A cast footrest, 220 mm long, sits at each side of a ride-on scooter. Under its inner part lies this short bearer, which spreads the rider's step.

- Datum: the middle of the bearer's top face. The footrest has two 20 mm bosses that rest there, 50 mm ahead and 50 mm behind, each with a blind M8 thread open downward.
- A 30 × 30 mm steel bar meets the bearer's inner side at the middle, with its top face level with the bearer's; it belongs to a welded mild steel frame.
- Each boss presses down with 1.2 kN when a rider mounts.
- The footrest is removed from below, with a hexagon key.
- It must not show beyond the footrest's ends. 600 a year.

Each boss presses 35 mm beyond the edge of the supporting bar: 1.2 kN × 35 mm = 42 N m. Square mild steel tube of 30 × 30 × 1.5 mm, with about 1,460 mm³, takes that at 29 MPa, and matches the bar's height for the weld.

At each boss the top wall has a 9 mm hole for an M8 screw. Below it, the underside has an 18 mm hole, through which the screw's head, its 16 mm washer and the key pass. The head then clamps only the top wall, and doesn't crush the tube.

At 146 mm the tube runs 23 mm past each screw, and stays hidden under the 220 mm footrest. It is sawn square and drilled.

CAD program (build123d, mm):

```python
"""Foot bearer. The origin is the middle of the tube, 15 mm below the middle of its top face."""

from build123d import *

SIDES = (-1, 1)  # ahead, behind
BEAM = 30
LIGHT_WALL = 1.5
CLEAR = {3: 3.4, 4: 4.5, 5: 5.5, 6: 6.6, 8: 9, 10: 10.4}  # holes for screws
BEARER_L = 146
FOOT_BOLT_X = 50
KEY_WAY = 18
SCREWED = [(CLEAR[8], 1, 0), (KEY_WAY, -1, 0)]
FOOT_BEARER = (BEAM, BEAM, LIGHT_WALL, BEARER_L, [(side * FOOT_BOLT_X, *hole) for hole in SCREWED for side in SIDES])


def square_tube(width, height, wall, length, holes):
    """Along x, about the origin."""
    with BuildPart() as tube:
        with BuildSketch(Plane.YZ):
            RectangleRounded(width, height, 2 * wall)
            RectangleRounded(width - 2 * wall, height - 2 * wall, wall, mode=Mode.SUBTRACT)
        extrude(amount=length / 2, both=True)
        for x, d, side, sink in holes:
            with Locations(Location((x, 0, side * height / 2), (180 * (side < 0), 0, 0))):
                if sink:
                    CounterSinkHole(d / 2, sink / 2, height / 2, counter_sink_angle=90)
                else:
                    Hole(d / 2, height / 2)
    return tube.part


result = square_tube(*FOOT_BEARER)
```
